A cam lock has to be held in a frameless toughened-glass door, 5 mm thick, which can only have a round hole: 21 mm across, with its centre 29 mm from the door's free edge. Design the piece that keeps the lock from turning with its key; the lock has a 19 mm threaded body with two flats 16 mm apart, a 23 mm head outside and a nut 22 mm across flats inside, and a soft gasket 0.5 mm thick covers both faces and the edge of the glass, which no metal may touch. The neighbouring window edge is 3 mm from the glass, customers see and handle the piece indoors, and 1,500 are used a year.

The round hole can't hold the lock's flats, so the glass edge has to. A U of 1 mm steel wraps round it. When the key turns, the U bears on the edge through the gasket and can't rotate.

- **Gap:** the legs are 6 mm apart inside, for 5 mm of glass and two gaskets. Over the edge the plate and gasket take 1.5 mm of the 3 mm gap, so the door still swings.
- **Holes:** both legs have the lock's double-D shape, 19.2 mm across and 16.2 mm over the flats. Two sheets share the key's torque.
- **Outline:** the plate is 29 mm wide with a round end of 14.5 mm radius. That leaves 3 mm visible round the head and 4.9 mm of metal beside the hole.

It is laser-cut flat, folded over a mandrel that keeps the gap, tumbled, and chrome plated because it is on show.

CAD program (FreeCAD, mm):

```python
"""Lock plate. It folds round the glass's edge and takes the lock's flats in both legs, so that the lock cannot turn.

The lock's axis is z, the plate's outer face is z = 0, and the glass's free edge lies at x = -29.
"""

import FreeCAD as App
import Part
from FreeCAD import Vector

THIN = 1
PANE = 5
GASKET = 0.5
DOOR_HALF = 155
DOOR_GAP = 3
LOCK_HOLE = 19
LOCK_FLATS = 16
DOOR_LOCK = (-123, 601)
LOCK_PLATE_H = 29
LOCK_GRIP = PANE + 2 * (GASKET + THIN)


def round_fold(shape, x, radius):
    """The shape with its two edges along y at x rounded."""
    edges = [e for e in shape.Edges if abs(e.CenterOfMass.x - x) < 1e-4 and e.BoundBox.YLength > 1]
    return shape.makeFillet(radius, edges)


def double_d(height, d=LOCK_HOLE + 0.2, flats=LOCK_FLATS + 0.2):
    """A cam lock's hole."""
    bore = Part.makeCylinder(d / 2, height)
    return bore.common(Part.makeBox(flats, d + 2, height, Vector(-flats / 2, -d / 2 - 1, 0)))


t = THIN

edge, r = DOOR_HALF - DOOR_GAP + DOOR_LOCK[0] + GASKET + THIN, LOCK_PLATE_H / 2

# The plate's outline, round about the lock
outline = Part.Wire([
    Part.LineSegment(Vector(-edge, -r, 0), Vector(0, -r, 0)).toShape(),
    Part.Arc(Vector(0, -r, 0), Vector(r, 0, 0), Vector(0, r, 0)).toShape(),
    Part.LineSegment(Vector(0, r, 0), Vector(-edge, r, 0)).toShape(),
    Part.LineSegment(Vector(-edge, r, 0), Vector(-edge, -r, 0)).toShape(),
])
plate = Part.Face(outline).extrude(Vector(0, 0, -LOCK_GRIP))
plate = round_fold(plate, -edge, 2 * t)

# The room between the legs
room = Part.makeBox(edge + 2 * r, 2 * r + 2, LOCK_GRIP - 2 * t, Vector(-edge + t, -r - 1, -LOCK_GRIP + t))
room = round_fold(room, -edge + t, t)

hole = double_d(LOCK_GRIP + 2).translated(Vector(0, 0, -LOCK_GRIP - 1))

result = plate.cut(room).cut(hole).removeSplitter()
Part.show(result)
```
